- Job: hold both bearings of a 1,500 rpm spindle in line, as a unit that can be built on the bench.
- Datum: front face and axis, positive rearward; 0° horizontal, 90° up.
- Bearings 40 × 68 × 15: front ring at 2 to 17 mm, fixed; rear ring at 92 to 107 mm, free to slide. A 3 mm wave spring, 67.4 × 60.5 mm, pushes the rear ring back with 250 N.
- Mounting plate: 86 mm recess; rear face at 4 mm; six M5 threads on 96 mm from 0°, dowel at 90°.
- Barrel foot: 106 mm bore, 4 to 26 mm, with an air notch to 22 mm that must be shut off.
- Retainer: four M4 screws on 77 mm from 45°. Sensor bracket on the rear: M3 on 76 mm at 48° and 62°.
- Turning spacer inside: 46 mm.
- Knock loads: 880 N front, 580 N rear.
- Warm, dry running; 150 yearly.

Both bearing seats belong in one piece, so their alignment does not depend on a bolted joint. It is turned from 6061-T6, drilled and black anodised.

The front seat is 68 H6, since that ring is clamped. The rear seat is 68 G6, so the spring can move its ring. For a 30 K rise, aluminium outgrows steel by about 12.5 × 10⁻⁶ × 90 × 30 = 0.03 mm over the bearing span, and the sliding ring takes that up.

Between the seats the bore is 62 mm. Its shoulders back the front ring and the spring, and leave 8 mm round the spacer.

The body is 84 mm outside, so the M3 threads in its rear face have 2.5 mm of wall on each side. The flange is 105.94 mm across and 22 mm thick. It fills the barrel's foot and covers the notch with 4 mm to spare. The total length, 109 mm, encloses the rear ring fully.

The part in CadQuery (millimetres):

```python
"""Cartridge."""

import math
import cadquery as cq

LEAD_IN, EDGE = 0.5, 0.3
SLIP, FOOT_PLAY = 0.04, 0.06  # a pilot's clearance, taken off the spigot
PITCH = {3: 0.5, 4: 0.7, 5: 0.8, 12: 1.5, 14: 2, 40: 1.5}
CLEARANCE = {3: 3.4, 4: 4.5, 5: 5.5, 10: 11}
DRILL_POINT = 140
DOWEL_SLIP_D = 4.1
PLATE_T = 24
RECESS_D = 86
BEARING_W = 15
BEARING_SPAN = 90
X_FRONT_BEARING = 22
X_REAR_BEARING = X_FRONT_BEARING + BEARING_SPAN
SPRING_H = 3
HOME_ANGLE = 27  # the sensor's angle, from which its bracket's screws are counted
X_CARTRIDGE, CARTRIDGE_L, CARTRIDGE_D, CARTRIDGE_BORE, FRONT_SEAT_D, FLOAT_SEAT_D = 20, 109, 84, 62, 68.01, 68.02
FLANGE_D = 106
FLANGE_T = 22
FLANGE_PCD = 96
FLANGE_SCREWS = 6
FLANGE_DOWEL_ANGLE = 90
RETAINER_PCD = 77
RETAINER_SCREWS = 4
RETAINER_ANGLE = 45
RETAINER_TAP = 9
BRACKET_PCD, BRACKET_ANGLES, BRACKET_TAP = 76, (21, 35), 8


def polar(radius, angle):
    return radius * math.cos(math.radians(angle)), radius * math.sin(math.radians(angle))


def bolt_circle(pcd, count, start=0):
    return [polar(pcd / 2, start + 360 * k / count) for k in range(count)]


def turned(points):
    """A half section of (diameter, z) points, revolved about Z."""
    return (
        cq.Workplane("XZ")
        .polyline([(d / 2, z) for d, z in points])
        .close()
        .revolve(360, (0, 0, 0), (0, 1, 0))
    )


def tap_drill_depth(size, depth):
    return depth + 3 * PITCH[size]


def tapped(size, depth):
    """A blind tapped hole down from z = 0, drilled three pitches deeper than its thread."""
    drill, drill_depth = size - PITCH[size], tap_drill_depth(size, depth)
    point = drill / 2 / math.tan(math.radians(DRILL_POINT / 2))
    return turned([(0, 0), (size, 0), (size, -depth), (drill, -depth), (drill, -drill_depth), (0, -drill_depth - point)])


def at_places(tool, places):
    return cq.Workplane("XY").pushPoints(places).eachpoint(lambda loc: tool.val().moved(loc), True)


RETAINER_HOLES = bolt_circle(RETAINER_PCD, RETAINER_SCREWS, RETAINER_ANGLE)
FLANGE_HOLES = bolt_circle(FLANGE_PCD, FLANGE_SCREWS)
BRACKET_HOLES = [polar(BRACKET_PCD / 2, HOME_ANGLE + angle) for angle in BRACKET_ANGLES]
FLANGE_DOWEL = polar(FLANGE_PCD / 2, FLANGE_DOWEL_ANGLE)
PILOT_L = PLATE_T - X_CARTRIDGE
FRONT_SEAT_END = X_FRONT_BEARING + BEARING_W - X_CARTRIDGE
SPRING_SEAT = X_REAR_BEARING - SPRING_H - X_CARTRIDGE
CARTRIDGE_OUTSIDE = [(RECESS_D - SLIP, 0), (RECESS_D - SLIP, PILOT_L), (FLANGE_D - FOOT_PLAY, PILOT_L),
                     (FLANGE_D - FOOT_PLAY, PILOT_L + FLANGE_T), (CARTRIDGE_D, PILOT_L + FLANGE_T), (CARTRIDGE_D, CARTRIDGE_L)]
CARTRIDGE_INSIDE = [(FRONT_SEAT_D, 0), (FRONT_SEAT_D, FRONT_SEAT_END), (CARTRIDGE_BORE, FRONT_SEAT_END),
                    (CARTRIDGE_BORE, SPRING_SEAT), (FLOAT_SEAT_D, SPRING_SEAT), (FLOAT_SEAT_D, CARTRIDGE_L)]

# The turned body: lead-ins at both ends, then the flange's rims and the bore's front edge
cartridge = (
    turned(CARTRIDGE_OUTSIDE + CARTRIDGE_INSIDE[::-1])
    .faces("<Z or >Z").edges("%CIRCLE").chamfer(LEAD_IN)
    .edges("%CIRCLE").edges(cq.selectors.RadiusNthSelector(-1)).edges("<Z").chamfer(EDGE)
    .edges("%CIRCLE").edges(cq.selectors.RadiusNthSelector(-1)).edges(">Z").chamfer(1)
    .edges("%CIRCLE").edges(cq.selectors.RadiusNthSelector(0)).edges("<Z").chamfer(EDGE)
)

# Flange screws and dowel
cartridge = cartridge.cut(
    cq.Workplane("XY").pushPoints(FLANGE_HOLES).circle(CLEARANCE[5] / 2).extrude(PILOT_L + FLANGE_T + 1)
).cut(
    cq.Workplane("XY").pushPoints([FLANGE_DOWEL]).circle(DOWEL_SLIP_D / 2).extrude(PILOT_L + FLANGE_T + 1)
)

# Tapped holes: the retainer's in the front face, the bracket's in the rear
retainer_tap = tapped(4, RETAINER_TAP).rotate((0, 0, 0), (1, 0, 0), 180)
bracket_tap = tapped(3, BRACKET_TAP).translate((0, 0, CARTRIDGE_L))
cartridge = cartridge.cut(at_places(retainer_tap, RETAINER_HOLES)).cut(at_places(bracket_tap, BRACKET_HOLES))

result = cartridge
```
